A 20-inch high-vacuum pump hangs from a valve by this flange. Heights are measured down from the valve's flat face.
- Valve side, 20-inch ASA: 698.5 mm outside, 539.8 bore, 28.5 thick, 20 holes of 31.8 on 635, straddling the centre line.
- O-ring groove on our side: 549.4 inside diameter, 12.2 wide, 6.35 deep, for an 8.4 mm cord.
- Below it is the pump's rolled steel shell, 549.8 outside, 5 wall, never quite round. Its end comes 14 mm below the valve face. The joint is permanent and vacuum-tight.
- It carries 227 kg, and high vacuum inside.
- 150 a year.

The valve fixes the top, so my choices are about the shell. I use the same mild steel as the shell, because the two are welded. A ring is cut from plate, turned and drilled.

The shell enters a socket 14.5 mm deep. Rolled shell isn't round, so the socket has 0.8 mm a side, and a 2 mm chamfer at its mouth draws the shell in. The socket reaches 1 mm under the O-ring groove, but 7.65 mm of steel remains between the two.

Welding pulls a ring this large out of flat. The seal face and groove are therefore turned only after the flange is on the shell. The groove squeezes the cord by (8.4 − 6.35) / 8.4 = 24%. Between groove and bolt holes there is a 14.7 mm land, and the outer rim has 0.5 mm chamfers.

The part in build123d (millimetres):

```python
"""Inlet flange. z runs up from its underside; the valve's face is at z = 28.5."""

from build123d import *

BORE = 539.8
WALL = 5
R_OUT = BORE / 2 + WALL
EDGE = 0.5  # chamfer on turned rims
SOCKET_GAP, SOCKET_LEAD = 0.8, 2  # a side; the socket takes the rolled shell, and its chamfer draws that round
INLET_D, INLET_T, INLET_SOCKET = 698.5, 28.5, 14.5
INLET_BOLTS = (635, 20, 31.8)
INLET_GROOVE = (549.4, 12.2, 6.35)
UP = (Align.CENTER, Align.CENTER, Align.MIN)


def bolt_circle(circle, count, *_):
    """Holes that straddle the x axis."""
    return PolarLocations(circle / 2, count, 180 / count)


def turned(*outline):
    """A solid of revolution about z from its corners (r, z)."""
    with BuildPart() as piece:
        with BuildSketch(Plane.XZ):
            Polygon(*outline, align=None)
        revolve(axis=Axis.Z)
    return piece.part


def ring(outside, inside, height):
    with BuildPart() as piece:
        Cylinder(outside / 2, height, align=UP)
        Hole(inside / 2)
    return piece.part


def socket_line(pipe, deep):
    r = pipe / 2 + SOCKET_GAP
    return [(r + SOCKET_LEAD, 0), (r, SOCKET_LEAD), (r, deep)]


outside = INLET_D
bore = BORE
thick = INLET_T
pipe = 2 * R_OUT
socket = INLET_SOCKET
groove = INLET_GROOVE
bolts = INLET_BOLTS

inside, wide, deep = groove
with BuildPart() as piece:
    add(ring(outside, bore, thick))
    add(turned((0, 0), *socket_line(pipe, socket), (0, socket)), mode=Mode.SUBTRACT)
    with Locations((0, 0, thick - deep)):
        add(ring(inside + 2 * wide, inside, deep), mode=Mode.SUBTRACT)
    with bolt_circle(*bolts):
        Hole(bolts[2] / 2)
    chamfer(piece.edges().filter_by(GeomType.CIRCLE).group_by(SortBy.RADIUS)[-1], EDGE)

result = piece.part
```
